A drone needs 4,000 nose covers a year, each of which closes the fuselage's front, takes in about 2 l/s of air through at least 1,200 mm², and holds a fan and three cameras in rain at 20 m/s. From the centre of the foot of the fuselage's upright front edge, the fuselage is 130 mm wide, and head cover and frame meet the nose on parallel planes 110 mm apart that rise forward at 15°; a 2.2 mm thread-forming screw from each side leaves its boss at ±60 mm and reaches in to ±55.5 mm, 10.3 mm behind that edge and 23.1 mm up. The 60 mm square fan has its front face 15.1 mm ahead and 51.7 mm up, its axis tilted 15° nose up and its holes on a 50 mm square; the cameras have 10 mm barrels, one looking straight ahead from 96 mm up and two looking about 50° outward from 27 mm up. Foam gaskets close the seams to head cover, frame and sides, which are 0.3 mm wide at the fuselage's edge; the head cover's gasket grows higher toward the front, where its seam is 0.9 mm wide; the fan is sealed to IP55, and a water-repellent filter cloth with a self-adhesive rim goes before it.

The shape is a hollow box with slanted faces, so it is moulded in PC-ABS with 2 mm walls. The parting follows the upright rim. The top falls forward by 1° of draft, which over 33 mm opens the seam under the head cover by 0.6 mm.

The front stands 32 mm ahead of the fuselage's edge. That leaves about 15 mm between the wall and the middle of the tilted fan, so air from all the slots can reach the whole fan. Seven rows of slots, 4.8 mm high, open about 1,400 mm². A collar leads that air into the fan and leaves the corners to four screw posts. The slots alone would let rain in, so the filter cloth is stuck to the wall behind them, inside the collar.

Both front corners are cut back to a flat that faces 50° outward, and each side camera sits square on it. The three 10.1 mm camera holes are drilled after moulding, because none of them follows the mould's pull.

Two lugs reach back behind the rim to meet the side screws; side pins core their pilot holes. The feet of the collar are rounded by 0.8 mm.

The part in CadQuery (millimetres):

```python
"""Nose cover, in the fuselage's frame: y runs forward along the fan's axis, 15° above level.

The centre of the foot of the fuselage's front edge, from which the brief measures, is at (0, 337, 50).
"""

import math
import cadquery as cq

X, Y, Z = cq.Vector(1, 0, 0), cq.Vector(0, 1, 0), cq.Vector(0, 0, 1)
SIDES = (1, -1)  # right, left
DRAFT = 1
WALL = 2  # of mouldings
RIB_ROOT = 0.8  # the round at the foot of a moulded rib
SEAM = 0.3  # between two covers
PILOT = {2.2: 1.8, 2.9: 2.4}  # for thread-forming screws
BODY_PITCH = 15  # nose up against the skids


def tan(degrees):
    return math.tan(math.radians(degrees))


def flip(vector, side):
    return cq.Vector(side * vector.x, vector.y, vector.z)


def beyond(at, out):
    """All that lies outside a plane."""
    return cq.Workplane(cq.Plane(origin=at, normal=out)).rect(1000, 1000).extrude(1000)


def peg(at, along, d, length, draft=0):
    """A boss, pin or hole, d across at its start, that narrows by its draft."""
    return cq.Workplane(obj=cq.Solid.makeCone(d / 2, d / 2 - length * tan(draft), length, cq.Vector(*at), along))


def faceted(facets, inset=0, radius=0):
    """A body bounded by facets (point, outward normal), each also mirrored to the left, with all edges rounded."""
    solid = cq.Workplane(origin=(0, 350, 110)).box(200, 200, 200)
    for at, normal in facets:
        for side in SIDES if abs(normal.x) > 1e-6 else (1,):
            out = flip(normal, side).normalized()
            solid = solid.cut(beyond(flip(at, side) - out * inset, out))
    return solid.edges().fillet(radius - inset)


def lean(normal, toward, degrees=DRAFT):
    return normal.normalized() + toward * tan(degrees)


HALF = 65
FRAME_HALF = 60
TOP = 160
BEAM_TOP = 50
NOSE_DEPTH, NOSE_FLAT = 32, 38
NOSE_SCREWS = [(333, 75)]
AHEAD = (Y - Z * tan(BODY_PITCH)).normalized()


def nose_at(z):
    """The side shells' front edge, which stands plumb."""
    return 337 + (z - BEAM_TOP) * tan(BODY_PITCH)


FAN_PITCH = 40
INTAKE_Y = 365
INTAKE_Z = 96
INTAKE_SIZE = 60
INTAKE_PITCH = 50
INTAKE_HOLES = [(x * INTAKE_PITCH / 2, z * INTAKE_PITCH / 2) for x in SIDES for z in SIDES]
EYE_BARREL = 10
NOSE_CHAMFER = X * NOSE_DEPTH + AHEAD * (HALF - NOSE_FLAT)
NOSE_EYE = (cq.Vector(HALF, nose_at(76), 76) + (AHEAD * NOSE_DEPTH - X * (HALF - NOSE_FLAT)) * 0.5, NOSE_CHAMFER)
PILOT_CAMERA = (cq.Vector(0, nose_at(143), 143) + AHEAD * NOSE_DEPTH, AHEAD)
NOSE_RIM = cq.Vector(0, nose_at(TOP) + SEAM, TOP)


def nose_skin(inset=0):
    corner, foot = cq.Vector(HALF, nose_at(TOP), TOP), cq.Vector(0, nose_at(BEAM_TOP), BEAM_TOP + SEAM)
    skin = faceted(
        [
            (corner, lean(X, Y, 2)),
            (corner, NOSE_CHAMFER),
            (corner + AHEAD * NOSE_DEPTH, AHEAD),
            (corner + Z * 10, Z),
            (foot, lean(-Z, Y)),
            (foot + Y * 18, cq.Vector(0, 1, -1.6)),
            (corner - AHEAD * 30, -AHEAD),
        ],
        inset,
        3,
    )
    return skin.cut(beyond(corner - Z * inset, lean(Z, Y)))  # its edge stays sharp, under the head's gasket


def intake_wall(z):
    """The inside of the nose's front wall."""
    return nose_at(z) + (NOSE_DEPTH - WALL) / AHEAD.y


def intake_outline(inset, radius):
    """Inside the fan's collar, which leaves the corners to the screws."""
    half, flat = INTAKE_SIZE / 2 - 1.4 - inset, 16.5 - inset / 2
    corners = [(flat, -half), (half, -flat), (half, flat), (flat, half), (-flat, half), (-half, flat), (-half, -flat), (-flat, -half)]
    return cq.Sketch().polygon([*corners, corners[0]]).vertices().fillet(radius)


def moulded_nose():
    nose = nose_skin().cut(nose_skin(WALL)).cut(beyond(NOSE_RIM, -AHEAD))
    # the sharp inside corner under the top
    nose = nose.edges(cq.selectors.BoxSelector((-HALF, 370, 157), (HALF, 400, 158.5))).fillet(WALL / 2)

    mid_wall = nose_skin(WALL / 2)
    for y, z in NOSE_SCREWS:
        bosses = (
            cq.Workplane("XZ", origin=(0, y + 30, z))
            .pushPoints([(side * (FRAME_HALF - 2.45), 0) for side in SIDES])
            .rect(5.4, 9)
            .extrude(34, taper=0.5)
            .intersect(mid_wall)
        )
        pins = cq.Workplane("YZ", origin=(0, y, z)).circle(PILOT[2.2] / 2).extrude(70, both=True)
        nose = nose.union(bosses).cut(pins)

    far = nose_at(TOP) + NOSE_DEPTH
    front = cq.Vector(0, intake_wall(INTAKE_Z), INTAKE_Z)
    ahead = beyond(front, AHEAD)

    def at_front(edge):
        offset = edge.Center() - front
        return abs(offset.dot(AHEAD)) < 0.01 and offset.Length < HALF

    collar = (
        cq.Workplane("XZ", origin=(0, far, INTAKE_Z))
        .placeSketch(intake_outline(-WALL, 2 * WALL))
        .extrude(far - INTAKE_Y, taper=0.5)
        .union(ahead)
        .edges()
        .filter(at_front)
        .fillet(RIB_ROOT)
        .cut(ahead)
    )
    way_in = (
        cq.Workplane("ZX", origin=(0, INTAKE_Y, INTAKE_Z))
        .placeSketch(intake_outline(0, WALL))
        .extrude(far - INTAKE_Y, taper=0.5)
        .cut(ahead)
        .edges()
        .filter(at_front)
        .fillet(RIB_ROOT)
    )
    nose = nose.union(collar)
    for x, z in INTAKE_HOLES:
        nose = nose.union(peg((x, INTAKE_Y, INTAKE_Z + z), Y, 5.6, far - INTAKE_Y, -0.5).intersect(mid_wall))
    nose = nose.cut(way_in)
    for x, z in INTAKE_HOLES:
        depth = intake_wall(INTAKE_Z + z) - INTAKE_Y - 0.5
        nose = nose.cut(peg((x, INTAKE_Y, INTAKE_Z + z), Y, PILOT[2.9] + 0.1, depth, 0.5))

    for row in range(-3, 4):  # the intake's slots
        z, wide = INTAKE_Z + 7 * row, 15 if abs(row) == 3 else 23.5
        slots = (
            cq.Workplane("XZ", origin=(0, intake_wall(z) + 5, z))
            .pushPoints([(side * (1 + wide / 2), 0) for side in SIDES])
            .rect(wide, 4.8)
            .extrude(7)
            .edges("|Y")
            .fillet(1.2)
        )
        nose = nose.cut(slots)
    return nose


def eye_hole(at, out):
    """A hole that is drilled after moulding, with its drill's point."""
    r, depth = (EYE_BARREL + 0.1) / 2, 4
    tip = r / tan(118 / 2)
    drill = (
        cq.Workplane("XZ")
        .polyline([(0, -0.5), (r, -0.5), (r, depth), (0, depth + tip)])
        .close()
        .revolve(360, (0, 0, 0), (0, 1, 0))
    )
    return cq.Workplane(obj=drill.val().moved(cq.Location(cq.Plane(origin=at, normal=-out))))


nose = moulded_nose()
for at, out in (NOSE_EYE, PILOT_CAMERA):
    for side in SIDES if at.x else (1,):
        nose = nose.cut(eye_hole(flip(at, side), flip(out, side)))

result = nose
```
